Stray light must not get past the slit frame in a round vacuum housing. We need the piece that closes the bore beside the frame, 60 a year.

Datum: the beam axis, y upright. The piece lies in a 96 mm bore on a shoulder whose inner bore is 72 mm. The frame, a bar 40 mm wide standing upright across the bore, presses it down. Up to 1 mm of depth is free.

Keep clear:
- the frame's openings, 26 mm high × 5.6 mm and 20 mm wide × 4.4 mm, both centred;
- four M4 screws at (±14.5, ±39);
- a 3 mm pin at (0, −32);
- a 7 mm gas hole in the shoulder at (−42, 0), the only way for air round the slit.

It sees vacuum and a 100 °C bake, with no load but the clamping.

This is a flat light stop, so I cut it by laser from 0.5 mm stainless 304 and black-nickel it against reflections. That uses half the free depth.

The disc is 95.4 mm across, which leaves 0.3 mm all round in the bore. It drops in freely, and the shoulder behind covers the gap.

The window is 24 × 30 mm with 3 mm corners. It clears both frame openings by 2 mm at their ends, and the 40 mm frame still overlaps it by 8 mm on each side.

The four screws and the pin all get 4.5 mm holes, so the disc locates nothing and cannot fight the frame. The 7 mm hole at (−42, 0) matches the gas hole and leaves 2.2 mm of metal to the rim.

The model, in CadQuery:

```python
"""Baffle. Closes the bore beside the frame against stray light."""

import cadquery as cq

CLEAR = {1.6: 2.1, 3: 3.4, 4: 4.5, 6: 7}  # clearance hole for each screw size
BYPASS_D = 7
BYPASS_R = 42
BAFFLE_D, BAFFLE_T, BAFFLE_WINDOW = 95.4, 0.5, (24, 30)
CORNER_R = 3
FRAME_SCREWS = [(x, y) for x in (14.5, -14.5) for y in (39, -39)]
KEY_Y = -32

window = cq.Workplane("XY").rect(*BAFFLE_WINDOW).extrude(BAFFLE_T).edges("|Z").fillet(CORNER_R)

baffle = cq.Workplane("XY").circle(BAFFLE_D / 2).extrude(BAFFLE_T).cut(window)
for d, places in (CLEAR[4], [*FRAME_SCREWS, (0, KEY_Y)]), (BYPASS_D, [(-BYPASS_R, 0)]):
    baffle = baffle.cut(cq.Workplane("XY").pushPoints(places).circle(d / 2).extrude(BAFFLE_T))

result = baffle
```
